Job: join a drone's leg, a 4 mm carbon rod, to the boss under its motor mount. A dealer should be able to swap the leg with a hex key.

Datum: the cross screw's axis, with z along the leg and up into the boss. The boss has a 6.00 mm hole, open at its end face at z -7 and closed at z 2.9, with a 0.3 mm chamfer at its mouth. An M2 screw enters from one side, square to the leg, at z 0, through a clearance hole in the near wall only. The end face is square to the leg, and the boss is 11.3 x 12 mm. The rod's lower end is at z -201; its length is yours to set.

A landing on sliding feet bends the joint with 6.2 N m at the boss's end face. The rod breaks at 9.5 N m and should be what goes first. Rain and mud. Four per drone, 1,200 a year.

The hole fixes the peg at 6 mm, so the bending fixes the material. I make the peg 5.97 mm, with a section modulus of 20.9 mm³. 6.2 N m then gives 297 MPa, and 9.5 N m gives 455 MPa. 6061-T6 yields near 275 MPa; 7075-T6 yields near 500 MPa, so the rod still breaks first.

Every face is round about the leg's axis, which makes it a lathe part with one cross hole. The peg stands 9.5 mm deep and stops 0.4 mm short of the hole's bottom, so that an 8.6 mm shoulder seats on the boss instead. A small cone eases the corner between peg and shoulder. The M2 thread is in the peg itself: the screw only keeps it in and stops it turning.

Below, a sleeve tapers to 6 mm and takes 13.5 mm of rod in a 4.1 mm bore, with room for glue. The rod is 192 mm long.

CAD program (FreeCAD, mm):

```python
"""Leg socket. Its peg stands in the mount's boss and takes the leg's bending; the cross screw keeps it in.

A landing at 1 m/s on sliding feet gives 6.2 N m, 300 MPa in the peg. At 9.5 N m the rod breaks, with peg and boss still short of yield."""

import FreeCAD as App
import Part
from FreeCAD import Vector

M2 = 2
BOND = 0.1
BOSS_END = -7
PEG_D = 6
PEG_PLAY = 0.03
PEG_TIP = 2.5
ROD_TOP = -9
SHOULDER_D, FERRULE_D, FERRULE_END = 8.6, 6, -22.5
ROD_D = 4


def turned(profile):
    """A solid of revolution from (radius, height) corners."""
    points = [Vector(r, 0, z) for r, z in profile]
    face = Part.Face(Part.makePolygon(points + points[:1]))
    return face.revolve(Vector(0, 0, 0), Vector(0, 0, 1), 360)


PEG_R = (PEG_D - PEG_PLAY) / 2
PEG = [(PEG_R - 0.3, PEG_TIP), (PEG_R, PEG_TIP - 0.3), (PEG_R, BOSS_END + 0.25), (PEG_R + 0.25, BOSS_END), (SHOULDER_D / 2, BOSS_END)]
FERRULE = [(SHOULDER_D / 2, BOSS_END - 1), (FERRULE_D / 2 + 0.5, -14), (FERRULE_D / 2, FERRULE_END)]

bore = (ROD_D + BOND) / 2
socket = turned([(0, PEG_TIP), *PEG, *FERRULE, (bore + 0.3, FERRULE_END), (bore, FERRULE_END + 0.3), (bore, ROD_TOP), (0, ROD_TOP)])
socket = socket.cut(Part.makeCylinder(M2 / 2, 2 * SHOULDER_D, Vector(0, -SHOULDER_D, 0), Vector(0, 1, 0)))

result = socket
Part.show(result)
```
